- Holds a removable foam tube on the front of a fire nozzle. Crews take it off by hand to get fog.
- Slides from the front over a nozzle sleeve of 112 diameter. The sleeve has a groove 7 wide and 2 deep, whose middle is 12 behind the tube's flange; from 26 behind the flange the sleeve is only 106 thick.
- The tube's sheet flange is 2 thick, with twelve M4 x 8 screws on a 122 circle.
- Tube and foam weigh about 4 kg, centred some 280 ahead.
- Must come off with one hex key.
- Outdoors, wet; 200 pieces yearly.

Crews should loosen as little as possible, so the tube stays screwed to the ring and the ring comes off the sleeve. Three M6 set screws, 120° apart, reach into the sleeve's groove. They hold the ring along the jet even if they work a little loose.

The ring is 24 long, which puts those screws at its middle and keeps all of it on the sleeve's 112 diameter, with 2 to spare. With 140 outside, a 16 mm set screw in the groove ends flush with the surface. The bore is 112.2, with a chamfer at the rear to start it over the sleeve.

The tube's weight makes 4 × 9.81 × 0.28 = 11 N m, little for twelve M4 threads. They are 10 deep and stand at 15° and every 30° on, so the radial holes pass midway between them.

It is turned from 6061 tube, tapped in a jig and anodised red, so the release point is easy to find.

The model, in OpenSCAD:

```openscad
/*
Clamp ring. Holds the foam tube on the sleeve by three screws in its groove.

z = 0 is the ring's rear end, and the tube's flange lies on its front end at z = 24.
*/

$fn = 96;

SLEEVE_HEAD = 112;
RING_L = 24;
RING_D = 140;
RING_CIRCLE = 122;
RING_SCREWS = 12;
PITCH = 0.7;  // M4
eps = 0.01;

// A hole down from the origin.
module drill(diameter, depth) {
    translate([0, 0, -depth])
        cylinder(d = diameter, h = depth + eps);
}

// A blind tapped hole down from the origin, with the tap drill's end below it.
module tap(diameter, depth, pitch = PITCH) {
    core = round((diameter - pitch + 0.04) * 10) / 10 / 2;
    end = depth + 2 * pitch;
    rotate_extrude()
        polygon([
            [0, eps],
            [diameter / 2, eps],
            [diameter / 2, -depth],
            [core, -depth],
            [core, -end],
            [0, -end - core * tan(20)]
        ]);
}

// The plain ring, with its edges chamfered.
module ring() {
    bore = SLEEVE_HEAD / 2 + 0.1;
    rim = RING_D / 2;
    rotate_extrude($fn = 360)
        polygon([
            [bore, 1],
            [bore + 1, 0],
            [rim - 2, 0],
            [rim, 2],
            [rim, RING_L - 0.5],
            [rim - 0.5, RING_L],
            [bore, RING_L]
        ]);
}

difference() {
    ring();

    for (k = [0 : RING_SCREWS - 1])
        rotate([0, 0, 15 + k * 360 / RING_SCREWS])
            translate([RING_CIRCLE / 2, 0, RING_L])
                tap(4, 10);

    for (angle = [30, 150, 270])
        rotate([0, 0, angle])
            translate([RING_D / 2, 0, RING_L / 2])
                rotate([0, 90, 0])
                    drill(6, 16);
}
```
